Balls heaped in a hopper tend to form an arch over the feed disc below them. This part turns with the disc at 15 rpm and keeps the heap moving. It sits on the disc's round central tower, 46.3 mm across at the top and 46.6 mm at 14 mm further down, which has four holes for 2.9 mm tapping screws on a 29 mm circle. The disc's gate mark stands on the same circle, midway between two holes, and the M4 screw that holds the disc lies sunk in the tower's middle. The hopper's wall is 122 mm from the axis. A tension spring 7 mm thick is stretched across the disc, its centre line 12 mm below the tower's top and 66 mm from the axis at its nearest; the part must never touch it. The heap weighs 70 N, and the balls may be damp. Production is 10,000 machines a year, with one in each.

Four arms share the heap, so each must carry 17.5 N, at worst at its tip, without sinking onto the spring. The undersides run level with the tower's top, which leaves 8.5 mm above it. The arms are curved, reach about 116 mm from the axis and are 5.5 mm high.

A keel 3.2 mm thick stiffens each arm from below. It is 14 mm deep at the hub and runs out at 58 mm, before the spring's near side at 62.5 mm. Beyond it some 60 mm of arm is free, about 8.4 mm wide: 17.5 N at the tip gives 25 MPa and bends this part by about 2 mm, taking 5.5 GPa for damp glass-filled nylon. The keeled part bends too and adds about 1 mm at the tip, so the arm sinks by about 3 mm of the 8.5 mm. Unfilled nylon would sag several times as much.

The hub is a cap with a 14 mm skirt over the tower, so side loads go into the tower and not only into the four screws. The whole is one moulding, with 4 degrees of draft on the arms.

The model, in FreeCAD:

```python
"""Stirring vanes."""

import math

import FreeCAD as App
import Part
from FreeCAD import Vector

DRAFT = 1.0
ROOT = 0.8
SMALL_CLEAR = 3.3
TOWER_D = 46
VANE_SCREW_CIRCLE = 29
VANE_PATH, VANE_W, VANE_H, VANE_HUB_D, VANE_HUB_T, VANE_EYE_D = [(15, 14), (26, 38), (41, 56), (45, 83), (38, 106)], 9.5, 5.5, 52, 3, 9
VANE_TAPER, VANE_DRAFT, KEEL_W, KEEL_H, KEEL_R, KEEL_ANGLE = 1.5, 4, 3.2, 14, 58, 55


def polar(r, angle, x=0.0, y=0.0):
    return x + r * math.cos(math.radians(angle)), y + r * math.sin(math.radians(angle))


def circle_of(d, count, first=0.0):
    return [polar(d / 2, first + k * 360 / count) for k in range(count)]


def post(d, z0, z1, at=(0, 0), draft=0.0):
    """A round post or hole, d across at z0, drawing in toward z1."""
    foot, way, length = Vector(at[0], at[1], z0), Vector(0, 0, math.copysign(1, z1 - z0)), abs(z1 - z0)
    if draft:
        return Part.makeCone(d / 2, d / 2 - length * math.tan(math.radians(draft)), length, foot, way)
    return Part.makeCylinder(d / 2, length, foot, way)


VANE_SCREWS = circle_of(VANE_SCREW_CIRCLE, 4, 45)


def gate_reliefs():
    """Room under the vanes for the disc's gate mark, whichever way they are screwed on."""
    return [post(7, 0, 0.8, at, 10) for at in circle_of(VANE_SCREW_CIRCLE, 4)]


def vane(width, taper=0.0, share=1.0, grow=0.0, z=0.0):
    """That share of an arm's length, seen from above, at height z. It can be grown or shrunk."""
    path = Part.BSplineCurve()
    path.interpolate(Points=[Vector(x, y, 0) for x, y in VANE_PATH])
    length = path.length()
    right, left = [], []
    for k in range(9):
        spot, along = path.getD1(path.parameterAtDistance(length * share * k / 8, path.FirstParameter))
        spot = spot + Vector(0, 0, z)
        along.normalize()
        half = (width - taper * k / 8) / 2 + grow
        side = along.cross(Vector(0, 0, 1)) * half
        right.append(spot + side)
        left.append(spot - side)
    end = spot + along * half

    flanks = []
    for points in (right, left):
        curve = Part.BSplineCurve()
        curve.interpolate(Points=points, Parameters=[float(k) for k in range(9)])
        flanks.append(curve.toShape())
    tip = Part.Arc(right[-1], end, left[-1]).toShape()
    return Part.Wire([flanks[0], tip, flanks[1], Part.LineSegment(left[0], right[0]).toShape()])


def drafted_vane(width, z1, taper=0.0, share=1.0, draft=DRAFT):
    """The vane's outline at z = 0, drawing in toward z1."""
    shrink = abs(z1) * math.tan(math.radians(draft))
    return Part.makeLoft([vane(width, taper, share), vane(width, taper, share, -shrink, z1)], True, True)


def make_stirring_vanes():
    """Four stiff arms that keep the heap from bridging. The hub is a cap over the disc's tower, and a keel props each arm as far out as the anti-jam spring allows:
    with a quarter of the heap on its tip an arm sinks by about 3, and unloaded it runs 8.5 above the spring."""
    corners = [(0, 1), (0, -KEEL_H), (VANE_HUB_D / 2 - 2, -KEEL_H), (KEEL_R, -1), (KEEL_R, 1), (0, 1)]
    profile = Part.Face(Part.makePolygon([Vector(x, -VANE_HUB_D, z) for x, z in corners]))
    wedge = profile.extrude(Vector(0, 2 * VANE_HUB_D, 0)).rotated(Vector(0, 0, 0), Vector(0, 0, 1), KEEL_ANGLE)
    keel = drafted_vane(KEEL_W, -KEEL_H - 1, share=0.5).common(wedge)
    arm = drafted_vane(VANE_W, VANE_H, VANE_TAPER, draft=VANE_DRAFT).fuse(keel).removeSplitter()

    # The inside corners, where the keel's flanks and outer end meet the underside of the arm
    roots = [e for e in arm.Edges if abs(e.CenterOfMass.z) < 1e-4 and TOWER_D / 2 < e.CenterOfMass.Length < KEEL_R + 1]
    arm = arm.makeFillet(ROOT, roots)
    arms = [arm.rotated(Vector(0, 0, 0), Vector(0, 0, 1), 90 * k) for k in range(4)]

    hub = [post(VANE_HUB_D, 0, z, draft=DRAFT) for z in (VANE_HUB_T, -KEEL_H)]
    vanes = hub[0].fuse(hub[1]).removeSplitter().multiFuse(arms).removeSplitter()
    vanes = vanes.cut([post(SMALL_CLEAR, 0, VANE_HUB_T, at) for at in VANE_SCREWS] + [post(VANE_SCREW_CIRCLE + 8, VANE_HUB_T, VANE_H, draft=-10)])

    pocket = post(TOWER_D + 0.6, 0, -KEEL_H, draft=-DRAFT)
    pocket = pocket.makeFillet(ROOT, [e for e in pocket.Edges if abs(e.CenterOfMass.z) < 1e-4])
    vanes = vanes.cut([*gate_reliefs(), post(VANE_EYE_D, 0, VANE_HUB_T), pocket])
    return vanes.removeSplitter()


result = make_stirring_vanes()
Part.show(result)
```
